We need a carrier for the laser scanner under a mobile robot's chassis. Take as datum the midpoint between two M4 threads in the chassis underside; they lie 52 mm to the left and right of it.

The scanner hangs centred below, with its mounting face 36 mm under the chassis so that it looks through a slot in the cover. That face is 58 mm square and has M3 threads at ±22, ±22 mm. A 12 × 8 mm connector stands 8 mm up from its middle, and the lead leaves through a hole in the chassis 27 mm ahead of the datum.

Drop sensors limit the room to 70 mm each side. The scanner weighs 170 g; allow 10 g of shock, so 17 N. Floors are wet with disinfectant at times. 200 a year.

The scanner has to hang 36 mm down on two screws, with its plug free above it. A hat-shaped strip does this in one piece: 2 mm 5052 aluminium, laser-cut and bent, which resists the damp without paint.

The hat is 60 mm deep, to back the 58 mm scanner face, and 70 mm wide inside. That leaves room for the M3 screw heads, which go in from above before the bracket is fitted. Its feet reach 61 mm out, inside the 70 mm limit.

A 20 mm hole in the middle passes the connector, and the open front and rear let the lead turn up to the chassis.

At 17 N in the middle of a 72 mm span the moment is 306 N·mm. Across the hole 40 mm of width remains, so the stress is about 11 MPa, far below yield.

CAD program (CadQuery, mm):

```python
"""Lidar bracket, drawn upside down: the origin is the datum on the chassis underside, and z points down to the scanner."""

import cadquery as cq

CHASSIS_Z = 105
LIDAR_Z = 29
LIDAR_H = 40
LIDAR_HOLES = 22
LIDAR_FEET = 52
SHEET_T = 2
CLEAR = {3: 3.4, 4: 4.5, 5: 5.5, 6: 6.6, 8: 9, 12: 12.5}


def round_bends(body, corners, radius):
    """Fillet the edges along y at the given x and z, on both sides of the middle."""
    return (
        body.edges("|Y")
        .filter(
            lambda e: any(
                abs(abs(e.Center().x) - x) < 0.01 and abs(e.Center().z - z) < 0.01
                for x, z in corners
            )
        )
        .fillet(radius)
    )


def hat(span, height, reach, t, width):
    """A hat section in x and z: span and height inside, the feet on z = 0 and out to reach."""
    inner = span / 2
    outer = inner + t
    half = [
        (inner, height),
        (inner, 0),
        (reach, 0),
        (reach, t),
        (outer, t),
        (outer, height + t),
    ]
    body = (
        cq.Workplane("XZ")
        .polyline([*half, *[(-x, z) for x, z in half[::-1]]])
        .close()
        .extrude(width / 2, both=True)
    )
    body = round_bends(body, [(inner, 0), (outer, height + t)], 2 * t)
    return round_bends(body, [(outer, t), (inner, height)], t)


drop = CHASSIS_Z - LIDAR_Z - LIDAR_H
feet = cq.Workplane("XY", origin=(0, 0, SHEET_T))
top = cq.Workplane("XY", origin=(0, 0, drop))

bracket = (
    hat(70, drop - SHEET_T, LIDAR_FEET + 9, SHEET_T, 60)
    .copyWorkplane(feet)
    .pushPoints([(-LIDAR_FEET, 0), (LIDAR_FEET, 0)])
    .hole(CLEAR[4], SHEET_T)
    .copyWorkplane(top)
    .rarray(2 * LIDAR_HOLES, 2 * LIDAR_HOLES, 2, 2)
    .hole(CLEAR[3], SHEET_T)
    .copyWorkplane(top)
    .pushPoints([(0, 0)])
    .hole(20, SHEET_T)
)

result = bracket
```
